The carrying strap of a 1.1 kg instrument hangs from a ring on each side. This part ties one ring to the side wall. Datum: midway between its two screws on the wall, in mm.

- M3 screws, 25 apart on a level line, go into the wall.
- The ring is a D of 2.4 wire. Its straight bar lies level, with 11 straight between the corners, and must turn freely.
- A rubber strip 1.8 thick lies on the wall from 7.5 to 9 above the screws. The part has to pass over it. More than 5.8 to either side of the middle the rubber comes down to 4 above the screws, and from 16.3 outward it covers the wall beside them too.
- Either ring may have to carry the whole instrument with a jerk: 30 N, upward or straight out from the wall.
- Rain and sweat; no paint that can wear through.
- Two on each instrument, so 4,000 a year.

A ring that takes the whole load in the wet calls for stainless steel. I use 304 sheet, 1.2 mm thick, laser-cut and bent, which needs no press tool.

A plate 32 mm wide lies on the wall with its two screw holes. From its upper edge rises a tongue 10.6 mm wide, just less than the ring's straight bar. The tongue leans out 19°, which carries it over the rubber strip with a light touch: at the strip's lower edge its back is 1.7 mm off the wall and presses 0.1 mm into the rubber, which gives. It ends in a hoop of 3.2 mm inside for the 2.4 mm wire. It is first bent to an open hook, and closed once the ring lies in it.

The worst pull is straight out. The wire lies about 9.3 mm above the tongue's root, so 30 x 9.3 = 279 N mm act on a section of 10.6 x 1.2² / 6 = 2.54 mm³. That is 110 MPa, about half of what 304 bears before it yields. Small notches beside the root keep the bend clear of the plate.

The part in FreeCAD (millimetres):

```python
"""Anchor. x along the wall, y up from 78 below the screws, z out of the wall. Its tongue is closed round the ring."""

import FreeCAD as App
import Part
from FreeCAD import Vector
from math import cos, radians, sin, tan

SIDES = (-1, 1)  # left, right
TOP_SCREW_Z = 78
ANCHOR_PITCH = 25
ANCHOR_T = 1.2
ANCHOR_HOLE = 3.2
RING_R = 8
HOOP_W, HOOP_R, HOOP_CURL, ANCHOR_TOP, ANCHOR_LOW = 10.6, 1.6, 280, 81.7, 74
KNEE_Z, NECK, NECK_LEAN = 80.5, 9.5, 19  # the anchor's tongue


def polar(centre, r, angle):
    """The point at r and angle from centre."""
    return centre + Vector(0, r * cos(radians(angle)), r * sin(radians(angle)))


def arc(centre, r, first, last):
    """The arc of radius r about centre, from angle first to angle last."""
    return Part.Arc(polar(centre, r, first), polar(centre, r, (first + last) / 2), polar(centre, r, last)).toShape()


def line(a, b):
    """The straight edge from a to b."""
    return Part.LineSegment(a, b).toShape()


HOOP_MID = HOOP_R + ANCHOR_T / 2
KNEE_R = 1.5 * ANCHOR_T
KNEE_IN, KNEE_OUT = KNEE_R - ANCHOR_T / 2, KNEE_R + ANCHOR_T / 2
ANCHOR = [(HOOP_W / 2, KNEE_Z - 1), (HOOP_W / 2 + ANCHOR_T, KNEE_Z - 1), (RING_R, ANCHOR_TOP), (ANCHOR_PITCH / 2 + 3.5, ANCHOR_TOP), (ANCHOR_PITCH / 2 + 3.5, ANCHOR_LOW)]

knee = Vector(-HOOP_W / 2, KNEE_Z - KNEE_R * tan(radians(NECK_LEAN / 2)), ANCHOR_T / 2 + KNEE_R)
neck_end = polar(Vector(-HOOP_W / 2, KNEE_Z, ANCHOR_T / 2), NECK, NECK_LEAN)
hoop = polar(neck_end, HOOP_MID, NECK_LEAN + 90)
start = NECK_LEAN - 90  # where the neck meets the hoop
end = start + HOOP_CURL

outline = [Vector(x, y, 0) for x, y in ANCHOR + [(-x, y) for x, y in ANCHOR[::-1]]]
plate = Part.Face(Part.makePolygon(outline + outline[:1])).extrude(Vector(0, 0, ANCHOR_T))

root_back = Vector(-HOOP_W / 2, KNEE_Z - 2, 0)
root_front = Vector(-HOOP_W / 2, KNEE_Z - 2, ANCHOR_T)
profile = Part.Wire([
    line(root_back, polar(knee, KNEE_OUT, -90)),
    arc(knee, KNEE_OUT, -90, start),
    line(polar(knee, KNEE_OUT, start), polar(hoop, HOOP_R + ANCHOR_T, start)),
    arc(hoop, HOOP_R + ANCHOR_T, start, end),
    line(polar(hoop, HOOP_R + ANCHOR_T, end), polar(hoop, HOOP_R, end)),
    arc(hoop, HOOP_R, end, start),
    line(polar(hoop, HOOP_R, start), polar(knee, KNEE_IN, start)),
    arc(knee, KNEE_IN, start, -90),
    line(polar(knee, KNEE_IN, -90), root_front),
    line(root_front, root_back),
])
tongue = Part.Face(profile).extrude(Vector(HOOP_W, 0, 0))

holes = [Part.makeCylinder(ANCHOR_HOLE / 2, ANCHOR_T, Vector(s * ANCHOR_PITCH / 2, TOP_SCREW_Z, 0)) for s in SIDES]

result = plate.fuse(tongue).cut(holes).removeSplitter()
Part.show(result)
```
